- Sets the pressing force of one welding electrode by compressing a coil spring, by hand and without tools.
- Datum: top face of the weld head's aluminium body, z = 0.
- The body's roof is 14 mm thick and threaded M18 x 1 right through. Below it is an open window, whose back wall stands 7 mm behind the axis. The thread runs on into that wall, down to z = -28.
- The spring is 11 mm in outside diameter, 69 mm free, 2 N/mm. It stands on a moving seat at z = -35, which can rise to -29; nothing else may touch that seat.
- The spring must be compressed by 0.5 to 22 mm before the seat moves. Peak force 56 N.
- A second knob stands 40 mm to the side. Between the two, a pair of flexible 2.5 mm sensor leads rises from the roof, each 15 mm from the nearer knob's axis. At the top of the head's stroke, a fixed block stands 25 mm behind the axis.
- Turned with bare fingers in an indoor workshop.
- 400 a year.

The spring is far longer than the 35 mm from its seat to the body's top, so the knob is hollow and takes the spring's upper end inside. A 12 mm bore gives the 11 mm spring 0.5 mm a side. It is 38 mm deep and leaves a 12 mm solid top.

The threaded part is 26 mm long including its relief. Screwed right in, the bore's end is 12 mm above the datum and the spring is compressed by 22 mm. The knob's lower end is then at z = -26, still 3 mm above the raised seat. Backed out to 0.5 mm of compression, the knob still reaches 4.5 mm into the body's thread. Each turn changes the force by 2 N, and the exposed thread shows the setting.

A 2 mm relief, 16.4 mm in diameter, lets the head come down onto the body. The wall there is 2.2 mm. The head is 22 mm across and 24 mm high, which leaves 18 mm between the two knobs. The sensor leads stand in that gap, 2.75 mm from each head, so the fingers push them aside. At the top of the stroke the fixed block leaves only 14 mm behind the knob's head, too little for a finger, so there the knob is gripped from its sides.

It is turned from free-cutting steel bar and nickel-plated against sweat.

CAD program (build123d, mm):

```python
"""Force knob. z = 0 is its lower end, which lies 26 mm below the body's top face when the knob is screwed right in."""

from build123d import *

Z = Vector(0, 0, 1)
STANDING = (Align.CENTER, Align.CENTER, Align.MIN)
KNOB_D, KNOB_H, KNOB_NECK, KNOB_THREAD, KNOB_ENGAGED, KNOB_BORE, KNOB_BORE_L = 22, 24, 18, 18, 8, 12, 38
KNOB_RELIEF = (16.4, 2)


def boss(d, length, spots=((0, 0, 0),), along=Z, mode=Mode.ADD):
    with Locations(*[Plane(spot, z_dir=along) for spot in spots]):
        Cylinder(d / 2, length, align=STANDING, mode=mode)


def bore(d, length, spots=((0, 0, 0),), along=Z):
    boss(d, length, spots, along, Mode.SUBTRACT)


def outline(points, plane=Plane.XY):
    """A sketch through (x, y) or (x, y, corner radius)."""
    with BuildSketch(plane) as sketch:
        with BuildLine():
            Polyline([p[:2] for p in points], close=True)
        make_face()
        for radius in {p[2] for p in points if len(p) > 2}:
            rounded = [Vector(p[:2]) for p in points if p[2:] == (radius,)]
            fillet([v for v in sketch.vertices() if any((Vector(v) - p).length < 1e-6 for p in rounded)], radius)
    return sketch.sketch


def turned(points, mode=Mode.ADD):
    """Revolves a half section of (radius, z)."""
    revolve(outline(points, Plane.XZ), Axis.Z, mode=mode)


r, neck, head = KNOB_THREAD / 2, KNOB_ENGAGED + KNOB_NECK, KNOB_D / 2
relief, top = KNOB_RELIEF[0] / 2, neck + KNOB_H
with BuildPart() as piece:
    turned([(0, 0), (r - 0.8, 0), (r, 0.8), (r, neck - KNOB_RELIEF[1]), (relief, neck - KNOB_RELIEF[1]), (relief, neck),
            (head - 0.5, neck), (head, neck + 0.5), (head, top), (0, top)])
    bore(KNOB_BORE, KNOB_BORE_L)

result = piece.part
```
